A small sea-water pump in a bare titanium tube lies in a half-round seat on a plastic saddle. We need the piece that holds it down.

- Tube: 30 mm outside diameter. Its axis is the datum.
- Tie rods: two of the pump's, 4 mm thick, run along the tube 21 mm either side of the axis and level with it. Nothing may press on them.
- Saddle: flat top 3 mm below the axis, 35 mm long along the tube, with two M6 threads 33 mm either side of the axis.
- The pump weighs about 1 kg. The cage may be snatched at three times its weight, also along the tube, so the grip must resist 30 N endwise.
- The tube must be gripped before the two plastic pieces touch each other.
- Room: 45 mm above the axis and 53 mm to the outboard side.
- Removed with a hex key, on deck.
- 40 a year.

Only 30 N has to be held by friction. With a coefficient of 0.15 on two faces, a squeeze of 100 N is enough, or 50 N from each screw. A plain acetal block does that and doesn't mark the tube.

It is routed from plate, 35 mm thick to match the saddle, and drilled for two M6 screws at 33 mm from the axis. The block is 88 mm wide, which leaves 11 mm from each screw's axis to the end.

Its underside lies 3 mm above the tube's axis. The 30 mm bore therefore covers a little less than a half circle, and 6 mm stays open above the saddle, so the screws always close on the tube. The two tie rods pass through this gap with 1 mm to spare above and below. Above the bore 10 mm of material remains. Tightened to 1 N m, the screws pull some 800 N each; the acetal will creep, but only 50 N must remain. The upper corners are chamfered 4 mm.

The model, in build123d:

```python
"""Pump clamp."""

from build123d import *

CLAMP_T = 35
SADDLE_TOP = 72
PUMP_CAP_W, PUMP_CAP_TOP, PUMP_BOLT = 88, 100, 33
PUMP_Z = 75
PUMP_D = 30
UP = (Align.CENTER, Align.CENTER, Align.MIN)
CLEAR = {2: 2.4, 3: 3.4, 4: 4.5, 5: 5.5, 6: 6.6}
Y = Vector(0, 1, 0)


def hole(at, along, d, depth, **more):
    return {"at": tuple(at), "along": tuple(along), "d": d, "depth": depth, **more}


def drill(holes):
    """Cuts these holes into the part that is being built."""
    for h in holes:
        with Locations(Plane(h["at"], z_dir=h["along"])):
            Cylinder(h.get("ream", h["d"]) / 2, h["depth"], align=UP, mode=Mode.SUBTRACT)
            if "tap" in h:
                Cylinder(h["tap"] / 2, h["tap_depth"], align=UP, mode=Mode.SUBTRACT)
            if "countersink" in h:
                Cone(h["countersink"] / 2, 0, h["countersink"] / 2, align=UP, mode=Mode.SUBTRACT)
            if "point" in h:
                with Locations((0, 0, h["depth"])):
                    Cone(h["d"] / 2, 0, 0.3 * h["d"], align=UP, mode=Mode.SUBTRACT)


PUMP_CAP_HOLES = [hole((k * PUMP_BOLT, PUMP_CAP_TOP - PUMP_Z, CLAMP_T / 2), -Y, CLEAR[6], PUMP_CAP_TOP - PUMP_Z) for k in (-1, 1)]

with BuildPart() as part:
    with BuildSketch() as outline:
        with Locations((0, PUMP_CAP_TOP - PUMP_Z)):
            Rectangle(PUMP_CAP_W, PUMP_CAP_TOP + SADDLE_TOP - 2 * PUMP_Z, align=(Align.CENTER, Align.MAX))
        chamfer(outline.vertices().group_by(Axis.Y)[-1], 4)
        Circle(PUMP_D / 2, mode=Mode.SUBTRACT)
    extrude(amount=CLAMP_T)
    drill(PUMP_CAP_HOLES)

result = part.part
```
